When a robot cleaner's fan stops, dirt must not fall back out of its dust bin. The air enters the bin upward through a chimney, and this part closes the chimney's top.
- The opening is about 13.5 mm (front to back) by 55.5 mm, level, with a flat rim 1.8 mm wide.
- Two mushroom pegs stand in front of it, 10.3 mm ahead of the opening's middle and 36 mm apart. Their necks are 2.7 mm across, with 0.6 mm under heads of 3.1 mm.
- Fan suction is up to 600 Pa. The part must open wide at a small share of that and shut by itself.
- There is 14 mm of free height above the rim.
- It meets dust, hair and grit, and owners rinse the bin.
- 50,000 a year, fitted by hand without tools.

A hinged plate would need a pin that hair can jam, so the flap is one piece of silicone sheet that bends. It is die-cut, which suits a flat shape with two holes.

The sheet is 0.5 mm thick. Its own weight is worth only about 6 Pa over its area (0.0005 m × 1,150 kg/m³ × 9.8). Bending it open by 50° (0.87 rad) takes about 28 Pa more: 0.87 × 6 × D / L³, where L is the 0.017 m from the pegs to the opening's rear edge and D = E × t³ / 12 = 2.6 × 10⁻⁵ N m, with E about 2.5 MPa for silicone of medium hardness. So about 34 Pa, a small part of the 600 Pa, opens it wide, and it falls shut when the air stops. Silicone stays supple after many rinses.

The flap is 24 x 60 mm with 2 mm corners. It overlaps the opening by a little over 2 mm at the rear and at both ends, enough to cover the rim. At the front it runs on to the pegs, and the strip between them and the opening is the hinge.

The two holes are 2.6 mm, slightly smaller than the necks, so the flap buttons on and stays put.

CAD program (build123d, mm):

```python
"""Inlet flap. Lifts in the air stream and keeps the dirt in when the fan stops.
x runs forward, with the opening's middle at x = 8; the face on z = 0 lies on the rim."""

from build123d import *

MOUTH_X = 8
PORT = (14, 56)
FLAP_T = 0.5
FLAP_HOLE = 2.6
FLAP_PEGS = [(18.3, 18), (18.3, -18)]


def plan(x0, x1, y0, y1, r=0, grow=0):
    with BuildSketch() as outline:
        with Locations(((x0 + x1) / 2, (y0 + y1) / 2)):
            if r:
                RectangleRounded(x1 - x0 + 2 * grow, y1 - y0 + 2 * grow, r + grow)
            else:
                Rectangle(x1 - x0 + 2 * grow, y1 - y0 + 2 * grow)
    return outline.sketch


with BuildPart() as flap:
    with BuildSketch():
        add(plan(MOUTH_X - PORT[0] / 2 - 2, FLAP_PEGS[0][0] + 4.7, -PORT[1] / 2 - 2, PORT[1] / 2 + 2, 2))
        with Locations(*FLAP_PEGS):
            Circle(FLAP_HOLE / 2, mode=Mode.SUBTRACT)
    extrude(amount=FLAP_T)

result = flap.part
```
